Grease from a robot's tool reducer must not reach the motor and brake beside it. Design the wall between them, round a shaft turning at up to 4,000 rpm. There is no pressure, only splashed grease.

Heights are from a ledge in the motor housing, positive toward the reducer. The housing's bore is 52 mm above the ledge and 50 below it, with a chamfer that opens to 50.6 at the ledge. The reducer's 52 mm pilot enters that bore and ends in a flat face at +3.0; its turning parts start at +4.

The shaft is 10 mm from −2.5 upward and 12 below that. The motor's stator ends at −1 and has a 27 mm bore; its rotor, 26 mm across, ends at −3.

Use a 10 × 18 × 4 shaft seal and a 48 × 1.5 O-ring. The plate should be held without screws of its own. 50 a year.

Only 3 mm lie between ledge and reducer, less than the 4 mm seal alone. The plate is therefore a thin disc with a deeper middle: a 22 mm boss drops 2 mm below the ledge into the stator's bore and stops 1 mm short of the rotor.

The seal sits in an 18 mm seat, 4 deep, on a 0.8 mm shoulder. The 14 mm hole under it clears the shaft by 2 mm all round.

At the rim, a step of 48 mm carries the O-ring. The reducer's face closes the groove to 1.2 mm, which squeezes the 1.5 mm ring by 20% and presses the plate onto its ledge, so no screws are needed. The plate's top stays 0.2 mm below the reducer, so the ring takes the squeeze.

It is turned from aluminium 6061-T6. At 51.96 mm it fits the bore with 0.04 mm of play, which keeps the lip centred on the shaft.

The part in CadQuery (millimetres):

```python
"""Seal plate. Shuts the reducer's cup: a lip seal on the rotor shaft, and an O-ring against the reducer's pilot.

Drawn in place in the robot's wrist: the motor housing's ledge is at Z = 117, and the reducer lies toward +Z.
"""

import cadquery as cq

FIT = 0.04
WRIST_SEAT = 123
GEAR7_PILOT = (52, 3)
CARTRIDGE_STEP = 117
SEAL, O_RING = (18, 10, 4), (48, 1.5)  # keep the reducer's grease from motor and brake
GLAND, GAP, SHOULDER = 1.2, 0.2, 0.8


def section(*points):
    """Half the section of a round piece, from (diameter, height) corners."""
    return cq.Workplane("XZ").polyline([(d / 2, z) for d, z in points]).close()


PILOT_Z = WRIST_SEAT - GEAR7_PILOT[1]
SEAL_Z = PILOT_Z - GAP - SEAL[2]

d, step, gland = GEAR7_PILOT[0] - FIT, CARTRIDGE_STEP, PILOT_Z - GLAND
low, top, hole, boss = SEAL_Z - SHOULDER, SEAL_Z + SEAL[2], SEAL[0] - 4, SEAL[0] + 4
plate = section(
    (hole, low), (boss, low), (boss, step), (d, step), (d, gland), (O_RING[0], gland), (O_RING[0], top),
    (SEAL[0] + 0.6, top), (SEAL[0], top - 0.3), (SEAL[0], SEAL_Z), (hole, SEAL_Z),
).revolve(360, (0, 0, 0), (0, 1, 0))

result = plate
```
